A long hand lever tips a floor grinder back for tool changes. Its foot is a fork of two equal cheeks that straddle a fixed 10 mm plate; design the cheek. Distances run along the lever from the hinge.

- Hinge at 0: a 16 mm shoulder bolt whose shoulder is 40 mm long and passes both cheeks, with a gap of 11.5 mm between them.
- Locking pin at 90 mm: 12 mm across, pulled and pushed in by hand.
- At 118 mm the cheeks meet a cap plate, 58 mm square, that carries the lever's tube.
- The lever is loaded with 900 N, 1,555 mm from the hinge, in its plane of swing. Each cheek takes half.
- Kept outdoors, splashed with slurry.

Yearly need: 400.

Half of 900 N acting 1,465 mm beyond the locking pin puts 660 N m into each cheek at the pin's hole, its weakest section.

The bolt's shoulder leaves (40 − 11.5) / 2 = 14.25 mm for each cheek, so I use 14 mm plate, which keeps half a millimetre of play in the joint. At 50 mm wide, with the hole taken off, the stress is 660,000 / 5,746 = 115 MPa. S355 carries that three times over. The pin presses on its hole with 7.8 kN, or 46 MPa.

The outline is laser cut, with holes of 16.3 and 12.3 mm, so that bolt and pin go in by hand. The end at 118 mm is cut square for a weld to the cap plate, which stands 4 mm proud on both edges. The corners at the hinge are rounded by 20 mm.

The part in OpenSCAD (millimetres):

```openscad
// Lever cheek.

$fn = 96;

LOOSE = 0.3;
CHEEK_T = 14;
HINGE_D = 16;
LOCK_D = 12;
LEVER_LOCK = 90;
LEVER_TUBE = 50;
LEVER_NECK = 118;
CORNER_R = 20;
eps = 0.01;

CENTRE = [0, 0];

half = LEVER_TUBE / 2;

module outline() {
    hull() {
        for (x = [-1, 1])
            translate([x * (half - CORNER_R), CORNER_R - half])
                circle(CORNER_R);
        translate([-half, 0])
            square([LEVER_TUBE, LEVER_NECK]);
    }
}

module hole(place, d, z0, z1) {
    translate([place[0], place[1], z0 - eps])
        cylinder(d = d, h = z1 - z0 + 2 * eps);
}

difference() {
    linear_extrude(CHEEK_T) outline();
    hole(CENTRE, HINGE_D + LOOSE, 0, CHEEK_T);
    hole([0, LEVER_LOCK], LOCK_D + LOOSE, 0, CHEEK_T);
}
```
